A linear actuator opens the outlet door of a feed hopper. Its fixed end is held by two lugs under the hopper's sloping partition, a 3 mm stainless sheet. This part goes between lugs and sheet.

- The actuator pulls or pushes with up to 2.5 kN, parallel to the sheet, at a pin 75 mm from the lugs' feet.
- The lugs are 6 mm thick, 26 mm apart, with feet 189 mm long in the direction of the pull.
- Two stiffening ribs cross the sheet, with 190 mm free between them. Two ribs on the door leave the same 190 mm for the lugs there.
- The actuator's other end sits on the door, whose outer face lies 3 mm below the sheet. Both pins must be equally far from the sheet, with the same lugs.
- Damp, acid dust; 60 a year.

The pull does not threaten the sheet, but its lever does: 2.5 kN at 78 mm from the sheet is 195 Nm, brought in along two narrow feet. A doubling plate spreads it.

Its thickness is settled by the door. At 3 mm the lugs' feet lie level with the door's outer face, so the same lug serves at both ends and the actuator runs parallel to the slope.

At 189 mm long it fills the space between the two ribs with half a millimetre to spare at each end. The tipping force therefore enters the sheet close to the ribs, where it is stiff.

The width of 160 mm is my choice: the lugs' outer faces are 38 mm apart, so 61 mm of doubled sheet remains on either side. The plate is 304 like the partition, lasered, with 15 mm corners so that the weld runs round without a sharp end. At the two ends, half a millimetre leaves no room for a fillet on the sheet: there the seam bridges the gap and ties the plate to the rib. The lugs are welded to the plate first, as their feet reach just as far, and the seam runs up to them.

The part in build123d (millimetres):

```python
"""Anchor pad."""

from build123d import *

DOOR_T = 2.5
DOOR_GAP = 0.5
DOOR_RIBS = (560, 790)
DOOR_RIB = 40
ANCHOR_T = DOOR_GAP + DOOR_T
CLEVIS_L = DOOR_RIBS[1] - DOOR_RIBS[0] - DOOR_RIB
CENTRE = [(0, 0)]


def pad(sketch, z0, z1, plane=Plane.XY, mode=Mode.ADD):
    """Extrudes a sketch from z0 to z1 over a plane."""
    extrude(plane.offset(z0) * sketch, z1 - z0, dir=plane.z_dir, mode=mode)


def block(w, h, z0, z1, at=CENTRE, r=0, plane=Plane.XY, mode=Mode.ADD):
    with BuildSketch() as face:
        with Locations(*at):
            RectangleRounded(w, h, r) if r else Rectangle(w, h)
    pad(face.sketch, z0, z1, plane, mode)


with BuildPart() as piece:
    block(160, CLEVIS_L - 1, 0, ANCHOR_T, r=15)

result = piece.part
```
